- Lower floor of a six-rotor drone's body: ties arms, legs and electronics together.
- Datum: body centre, x forward.
- Six arm clamps, at 30° and every 60°: M4 screws 126 and 162 mm out, 26 mm each side of the arm.
- Six rim posts: M3, 164 mm out at 0, 60, 120, 180, 240 and 300°, shifted sideways 0, 38, -38, 0, 38 and -38 mm.
- Three deck standoffs: M3, 97 mm out at 60, 180 and 300°.
- Four leg sockets at (±70, ±127.9): M4 on a 22 mm square.
- Circuit board: M3 at (±30, ±52).
- Cable glands: M32 at (118, 0), M20 at (28, -99).
- The shell around it has flats 177.6 mm out facing the arms and 170.6 mm out between them.
- At peak thrust each arm pulls outward with 1.7 kN in the plate's plane.
- Damp, with some pesticide. 250 a year.

The main load lies in the plate's own plane, so thin, strong sheet suits it: 2 mm of 7075-T6, anodised against the damp. Each arm's 1.7 kN is shared by four M4 screws, 430 N each. On a 4 mm screw in 2 mm of metal that is about 55 MPa of bearing pressure.

Everything is a flat outline with round holes, so one laser cut makes it, with no tool to pay for. The outline follows the shell with flats at 176 and 169 mm, which leaves 1.6 mm all round for a formed shell that is never exact. Holes are 4.5 mm for M4 and 3.4 mm for M3, so that many separate fittings can all find their screws. The glands get 0.4 mm over their threads.

CAD program (CadQuery, mm):

```python
"""Bottom plate."""

import math
import cadquery as cq


def sin(angle):
    return math.sin(math.radians(angle))


def cos(angle):
    return math.cos(math.radians(angle))


def polar(radius, angle):
    return radius * cos(angle), radius * sin(angle)


def turned(x, y, angle):
    return x * cos(angle) - y * sin(angle), x * sin(angle) + y * cos(angle)


def corners(x, y):
    return [(x, y), (-x, y), (-x, -y), (x, -y)]


CLEAR = {3: 3.4, 4: 4.5, 5: 5.5, 6: 6.6}  # clearance holes
ARM_Z = 505
ARM_ANGLES = [30 + 60 * k for k in range(6)]
SHELL_AT_ARM = 181
SHELL_BETWEEN = 174
SHELL_CORNER = 30
GLANDS = [(118, 0, 32, 36), (28, -99, 20, 24)]  # x, y, thread, flats: for the battery's leads, and for those of pump and meter
PLATE_T = 2
PLATE_Z = 25
PLATE_GAP = 5
ROOT_FROM = 118
ROOT_L = 52
ROOT_BOLT_Y = 26
ROOT_BOLT_IN = 8
POST_HOLE_R = 164
POST_SIDES = [(0, 0), (60, 38), (120, -38), (180, 0), (240, 38), (300, -38)]  # side of the shell, shift along it
DECK_STAND_R = 97
DECK_STAND_ANGLES = (60, 180, 300)
BOARD_HOLES = corners(30, 52)
LEG_X = 70
LEG_LEAN = 22
SKID_Y = 315
SKID_Z = 15
SOCKET_HOLES = corners(11, 11)
LEG_RUN = (ARM_Z - PLATE_Z - PLATE_T - SKID_Z) / cos(LEG_LEAN)
LEG_TOP_Y = SKID_Y - LEG_RUN * sin(LEG_LEAN)


def plan(sides):
    """The corners of a convex outline whose sides are (bearing, distance)."""
    return [((p * sin(b) - q * sin(a)) / sin(b - a), (q * cos(a) - p * cos(b)) / sin(b - a)) for (a, p), (b, q) in zip(sides, sides[1:] + sides[:1])]


POST_HOLES = [turned(POST_HOLE_R, shift, side) for side, shift in POST_SIDES]
ROOT_BOLTS = [(x, y) for x in (ROOT_FROM + ROOT_BOLT_IN, ROOT_FROM + ROOT_L - ROOT_BOLT_IN) for y in (-ROOT_BOLT_Y, ROOT_BOLT_Y)]
ROOT_HOLES = [turned(x, y, angle) for angle in ARM_ANGLES for x, y in ROOT_BOLTS]
DECK_HOLES = [polar(DECK_STAND_R, angle) for angle in DECK_STAND_ANGLES]
LEG_TOPS = corners(LEG_X, LEG_TOP_Y)
LEG_HOLES = [(x + dx, y + dy) for x, y in LEG_TOPS for dx, dy in SOCKET_HOLES]


def body_plan(inset):
    """Twelve sides: a face for each arm, and one between."""
    return plan([(a, (SHELL_AT_ARM if a % 60 else SHELL_BETWEEN) - inset) for a in range(0, 360, 30)])


piece = (
    cq.Workplane("XY")
    .polyline(body_plan(PLATE_GAP))
    .close()
    .extrude(PLATE_T)
    .edges("|Z")
    .fillet(SHELL_CORNER - PLATE_GAP)
    .faces(">Z")
    .workplane(origin=(0, 0, 0))
    .pushPoints(ROOT_HOLES + LEG_HOLES)
    .hole(CLEAR[4])
    .pushPoints(POST_HOLES + DECK_HOLES + BOARD_HOLES)
    .hole(CLEAR[3])
)
for x, y, size, _ in GLANDS:
    piece = piece.pushPoints([(x, y)]).hole(size + 0.4)

result = piece
```
